Closing the front of a toy pterodactyl's left arm, this piece also holds the lever that swings the wing 26 degrees. From the tail tip, with x outward, y forward and z up, the lever's flat end fills y −1.2 to 2.4 and has a 4.3 mm hole at x 30, z 72.5 and a 2.1 mm hole at x 36.5 for a 2 mm stud on the wing; the wing behind has screw posts ending at y −1.25 there and at y −10.6 at x 65, z 120, for 2 × 6 mm thread-forming screws from the back, and its front face runs from y 0 at the shoulder to about −9.4 at the wrist. The arm rides round a fixed shoulder ball of 7.6 mm radius and 8.4 mm half height at x 17.5, z 73.3, with scales 0.2 mm high on it, ends by a fold line through x 73.2, z 127.9 that falls outward at 26.5 degrees (the hinge's knuckles, of 2.5 mm radius, start 6.2 mm down the line from that point, and the outer wing starts 2.55 mm past the line), and sees about 25 N at the lever's seat when a child holds the wing; 500,000 a year.

The piece is a visible shell and half of the lever's seat. Moulded ABS gives both in one straight-pull shape, parted along the rim, with 1.4 mm walls. A hollow that stopped about 8 mm short of the wrist end would leave a solid lump about 4 mm thick there, which would sink in the visible face. So the hollow follows the arm right into that end, until 1.4 mm is left at the end face and the front.

At the shoulder screw, a 4.2 mm boss passes through the lever's hole and meets the wing's post. Round it, a 6.4 mm collar ends at the lever's front at y 2.4, so the lever is trapped between collar and post with 0.05 mm of play. A 3 mm stud stands 0.05 mm off the lever at x 36.5. It backs up the far end when the wing is held and the lever tries to turn in its seat.

A second boss takes the wrist screw. Both have 1.6 mm pilots, 5.3 mm deep.

The inner end is cupped with 0.35 mm of clearance round the shoulder ball, and about 0.1 mm over its scales, so the arm can swing without rubbing. The outer end stops 2.3 mm past the fold line, short of the outer wing, and its corner stays about 0.7 mm short of the first knuckle, clear of the hinge. Low scales and wrinkles cover the front.

The part in CadQuery (millimetres):

```python
"""Left arm cover. Drawn with x outward, then mirrored: in the finished solid, outward is -x."""

import math
import cadquery as cq

WALL = 1.5
DRAFT = 1.2
PLAY, SEAM = 0.2, 0.05
BOSS_D = 4.2
PILOT_D = 1.6
PILOT_L = 5.3
RELIEF = 0.4  # scales and wrinkles; the finer grain of the hide is etched into the tools
WRINKLE_W, WRINKLE_SINK = 2.8, 0.15
SCALE_R = 1.4
ARM_SCALES = ((24.2, 69.8), (25.6, 72.5), (24.2, 75.2))
SHOULDER_X = 17.5
SHOULDER_Z = 72.5
BALL_R, BALL_H, BALL_Z, BALL_N, CUP_GAP = 7.6, 8.4, 73.3, 3.2, 0.35
PADDLE_BACK, PADDLE_FRONT = -1.2, 2.4  # y of the back and the front of the lever's flat end
ARM_SCREW_X = 30
ARM_PEG_X = 36.5
ARM_SEAT = 2.6
CAMBER = [(-135, 0), (-64, 0), (-50, -2.5), (-37, -7), (-24, -10), (-12, -9.5), (0, -5.5), (10, 0), (25, 10.5), (40, 23), (60, 41), (100, 78)]
ARM_WALL = 1.4
FOLD_Y = -2.9
KNUCKLE_R = 2.5
KNUCKLES = (6.2, 17.7, 35, 48.5)  # along the fold: the inner wing has the first and last span, the outer wing the middle one
ARM_DEPTH = [(7, 6), (6.8, 6), (6.6, 5.8), (6.3, 5.6), (6.4, 5.8), (6.2, 5.8), (5.8, 5.4), (5.4, 5.1), (5.2, 5), (5.6, 5.4), (5.6, 5.4), (5.2, 5.3), (3.6, 2.5), (3.2, 2)]

# The wing's sculpt in x (outward) and z. Rails are pairs of points on a limb's two edges.
FOLD = (73.2, 127.9, 26.5)  # x, z of the fold axis at the wrist, and its slope
ARM = (
    (19, 66, 19, 79.5), (28, 66, 28, 79.5), (40.5, 66.5, 39.5, 79.8), (50, 68, 45, 80.3), (57.5, 69.5, 48, 81.2), (61.3, 74, 49.3, 83), (62, 83, 50.2, 86.5), (62.5, 96, 51.3, 96.5), (62.5, 106, 51.3, 106.5), (63.3, 109.6, 51.8, 115.3),
    (65.3, 112, 55.3, 119.2), (70.5, 117.7, 63, 124.7), (78, 126.3, 73, 130.8), (81, 129.5, 76.5, 133.6))  # rails
WRIST_SCREW = (65, 120)
X, Y, Z = cq.Vector(1, 0, 0), cq.Vector(0, 1, 0), cq.Vector(0, 0, 1)


def turned(angle, radius=1.0):
    return radius * math.cos(math.radians(angle)), radius * math.sin(math.radians(angle))


def between(rows, steps, k, t):
    """The row at t (0 to 1) from row k to the next, on curves that pass through the rows and never overshoot them."""
    def rate(i):
        i = min(max(i, 0), len(steps) - 1)
        return [(b - a) / steps[i] for a, b in zip(rows[i], rows[i + 1])]

    def slope(i):
        return [2 * p * q / (p + q) if p * q > 0 else 0 for p, q in zip(rate(i - 1), rate(i))]

    return tuple((1 + 2 * t) * (1 - t) ** 2 * a + t * t * (3 - 2 * t) * b + steps[k] * t * (1 - t) * ((1 - t) * p - t * q)
                 for a, b, p, q in zip(rows[k], rows[k + 1], slope(k), slope(k + 1)))


def flow(rows, pitch, placed):
    """More rows, about pitch apart as measured on the first columns."""
    steps = [math.dist(a[:placed], b[:placed]) for a, b in zip(rows, rows[1:])]
    counts = [max(round(step / pitch), 1) for step in steps]
    return [between(rows, steps, k, i / n) for k, n in enumerate(counts) for i in range(n)] + [tuple(rows[-1])]


def row_at(rows, x):
    steps = [b[0] - a[0] for a, b in zip(rows, rows[1:])]
    k = max([0, *(i for i in range(len(steps)) if rows[i][0] <= x)])
    return between(rows, steps, k, (x - rows[k][0]) / steps[k])


def oval(centre, a, front, back, full=2, count=16):
    """A ring of points: half axis a, and the depths in front and at the back. Fullness 2 is an ellipse, 4 nearly square."""
    points = []
    for k in range(count):
        c, s = turned(67.5 + 360 * k / count)
        r = (abs(c) ** full + abs(s) ** full) ** (-1 / full)
        points.append(centre + a * (r * c) + Y * ((front if s >= 0 else back) * r * s))
    return points


def middle(ring):
    return sum(ring, cq.Vector()) * (1 / len(ring))


def graded(rings):
    """More rings wherever a step is much longer than the next: a loft through uneven steps bulges."""
    rows = [tuple(c for p in ring for c in p.toTuple()) for ring in rings]
    while True:
        steps = [math.dist(a, b) for a, b in zip(rows, rows[1:])]
        long = [k for k, step in enumerate(steps) if step > 2.2 * min(steps[max(k - 1, 0):k + 2])]
        if not long:
            return [[cq.Vector(*row[i:i + 3]) for i in range(0, len(row), 3)] for row in rows]
        rows = [new for k, row in enumerate(rows) for new in ([row, between(rows, steps, k, 0.5)] if k in long else [row])]


def hoop(ring):
    """A closed curve through the ring. Its ends meet a hair off tangent, which keeps a loft from twisting in a bend."""
    heading = (ring[1] - ring[-1]) * (2 / 3) - (ring[2] - ring[-2]) * (1 / 12)
    hair = (ring[0] - middle(ring)) * (1 / 2000)
    edge = cq.Edge.makeSpline([*ring, ring[0]], tangents=[heading - hair, heading + hair], parameters=list(range(len(ring) + 1)), scale=False)
    return cq.Wire.assembleEdges([edge])


def skin(rings, lift):
    """A solid lofted through rings. lift: y to add at each point."""
    def lifted(ring, flat):
        c = middle(ring)
        if flat:
            slope = cq.Vector(lift(c + X * 0.5) - lift(c - X * 0.5), 0, lift(c + Z * 0.5) - lift(c - Z * 0.5))
            return [p + Y * (lift(c) + slope.dot(p - c)) for p in ring]
        return [p + Y * lift(p) for p in ring]

    rings = graded(rings)
    return cq.Solid.makeLoft([hoop(lifted(ring, k in (0, len(rings) - 1))) for k, ring in enumerate(rings)])


def railed(rail, back, front, inset=0, full=2):
    """The ring whose widest line runs between two points of the xz plane."""
    a, b = cq.Vector(rail[0], 0, rail[1]), cq.Vector(rail[2], 0, rail[3])
    half = (b - a) * 0.5
    return oval(a + half, half - half.normalized() * inset, front, back, full)


def skin_at(body, x, z):
    """The place on the front of the body's skin."""
    inside = cq.Edge.makeLine(cq.Vector(x, -50, z), cq.Vector(x, 50, z)).intersect(body)
    return cq.Vector(x, max(v.Y for v in inside.Vertices()), z)


def on_rail(rail, share):
    x0, z0, x1, z1 = rail
    return x0 + (x1 - x0) * share, z0 + (z1 - z0) * share


def wrinkle(body, path, rise=RELIEF / 2):
    """A soft ridge that rises out of the front skin and sinks back."""
    path = [cq.Vector(x, 0, z) for x, z in path]
    aside = Y.cross(path[-1] - path[0]).normalized() * (WRINKLE_W / 2)

    def section(p, crest):
        left, top, right = (skin_at(body, q.x, q.z) for q in (p + aside, p, p - aside))
        return cq.Wire.makePolygon([left - Y * WRINKLE_SINK, top + Y * crest, right - Y * WRINKLE_SINK, top - Y * (2 * WALL / 3)], close=True)

    return cq.Solid.makeLoft([section(p, rise if 0 < k < len(path) - 1 else -WRINKLE_SINK / 2) for k, p in enumerate(path)], True)


def scale_plate(body, x, z, radius, k, rise=RELIEF / 2):
    """A bevelled scale on the skin; k varies its corners."""
    at = skin_at(body, x, z)
    face = min(body.Faces(), key=lambda f: f.distance(cq.Vertex.makeVertex(*at.toTuple())))
    normal = face.normalAt(at).normalized()

    def rim(height, r):
        plane = cq.Plane(origin=at + normal * height, normal=normal)
        corners = [turned(37 * k + 360 * i / (5 + k % 2), r) for i in range(5 + k % 2)]
        return cq.Wire.makePolygon([plane.toWorldCoords((u, v, 0)) for u, v in corners], close=True)

    return cq.Solid.makeLoft([rim(-RELIEF, radius + RELIEF), rim(rise, radius - 1.4 * RELIEF)], True)


def post(at, d, length, draft=0):
    """A round post of diameter d at its tip "at", running along y, and growing by the draft."""
    if draft:
        return cq.Solid.makeCone(d / 2, d / 2 + length * math.tan(math.radians(draft)), length, at, Y)
    return cq.Solid.makeCylinder(d / 2, length, at, Y)


def pilot(mouth, length=PILOT_L):
    """The cored hole that a screw forms its thread in."""
    return post(mouth, PILOT_D, length, -DRAFT)


def group(solids):
    return cq.Workplane("XY").newObject(solids)


def fold_plane():
    """x along the fold's pin, y across it toward the tip, z toward the back."""
    x, z, slope = FOLD
    c, s = turned(-slope)
    return cq.Plane(origin=cq.Vector(x, FOLD_Y, z), xDir=cq.Vector(c, 0, s), normal=cq.Vector(0, -1, 0))


fold = fold_plane()


def block(x, y, half_height):
    """A block in the fold's frame."""
    return (
        cq.Workplane(fold)
        .moveTo(x[0], y[0])
        .rect(x[1] - x[0], y[1] - y[0], centered=False)
        .extrude(half_height, both=True)
    )


def camber(p):
    return row_at(CAMBER, (p - fold.origin).dot(fold.yDir))[1]


def sheet(y0, y1):
    """The cambered layer from y0 to y1 in front of the membrane's front face."""
    low, high = ([(n, FOLD_Y - row_at(CAMBER, n)[1] - y) for n in range(-132, 100, 4)] for y in (y0, y1))
    side = cq.Plane(origin=fold.toWorldCoords((-80, 0, 0)), xDir=fold.yDir, normal=fold.xDir)
    return cq.Workplane(side).spline(low).lineTo(*high[-1]).spline(high[::-1]).close().extrude(230)


def arm(wall=0):
    rows = [(*rail, *depth) for rail, depth in zip(ARM, ARM_DEPTH)]
    rows = flow([(16, rows[0][1], 16, *rows[0][3:]), *rows[1:]] if wall else rows, 5, 4)
    return skin([railed(row, row[4] - wall, row[5] - wall, inset=wall, full=2.2) for row in rows], camber)


def arm_hide(body):
    """Scales at the arm's root, and staggered wrinkles across it."""
    paths = [[on_rail(rail, 0.12 + 0.12 * (k % 2) + 0.16 * step) for step in range(5)] for k, rail in enumerate(flow(ARM[1:-1], 5.5, 4)[1:-1])]
    return [wrinkle(body, path) for path in paths] + [scale_plate(body, x, z, SCALE_R, k) for k, (x, z) in enumerate(ARM_SCALES)]


def shoulder_cup(gap=CUP_GAP):
    r, h = BALL_R + gap, BALL_H + gap
    half = []
    for angle in range(-75, 76, 15):
        c, s = turned(angle)
        k = (abs(c) ** BALL_N + abs(s) ** BALL_N) ** (1 / BALL_N)
        half.append((SHOULDER_X - r * c / k, BALL_Z + h * s / k))
    return (
        cq.Workplane("XZ")
        .spline(half)
        .lineTo(SHOULDER_X, half[-1][1])
        .lineTo(SHOULDER_X, half[0][1])
        .close()
        .revolve(360, (SHOULDER_X, 0, 0), (SHOULDER_X, 1, 0))
    )


def arm_screws():
    """Where the heads of an arm's two screws are seated."""
    return [cq.Vector(x, camber(cq.Vector(x, 0, z)) - ARM_SEAT, z) for x, z in ((ARM_SCREW_X, SHOULDER_Z), WRIST_SCREW)]


seats = arm_screws()
tips = [seat + Y * (ARM_SEAT + PADDLE_BACK - SEAM) for seat in seats]

body = arm()
part = cq.Workplane(obj=body).intersect(sheet(SEAM, 20)).union(group(arm_hide(body)))

# Two screw bosses, and a collar and a stud that keep the lever in its seat
posts = [
    post(seats[0] + Y * (ARM_SEAT + PADDLE_FRONT), 6.4, 8, DRAFT),
    post(cq.Vector(ARM_PEG_X, PADDLE_FRONT + SEAM, SHOULDER_Z), 3, 8, DRAFT),
    post(tips[1], BOSS_D + 0.2, 10, DRAFT),
]
end_wall = block((-20, 70), (KNUCKLE_R - PLAY - ARM_WALL, 30), 20)  # the hollow stops one wall short of the wrist's end face
hollow = cq.Workplane(obj=arm(ARM_WALL)).cut(group(posts)).cut(end_wall)

part = (
    part.cut(hollow)
    .union(group([post(tip, BOSS_D, length) for tip, length in zip(tips, (PADDLE_FRONT - PADDLE_BACK + 0.6, 3))]))
    .cut(group([pilot(tip) for tip in tips]))
    .cut(shoulder_cup())
    .cut(block((-20, 70), (KNUCKLE_R - PLAY, 30), 20))
    .cut(block((KNUCKLES[0] - 0.1, 20), (-KNUCKLE_R - 0.1, 5), 9))
)

result = part.mirror("YZ")
```
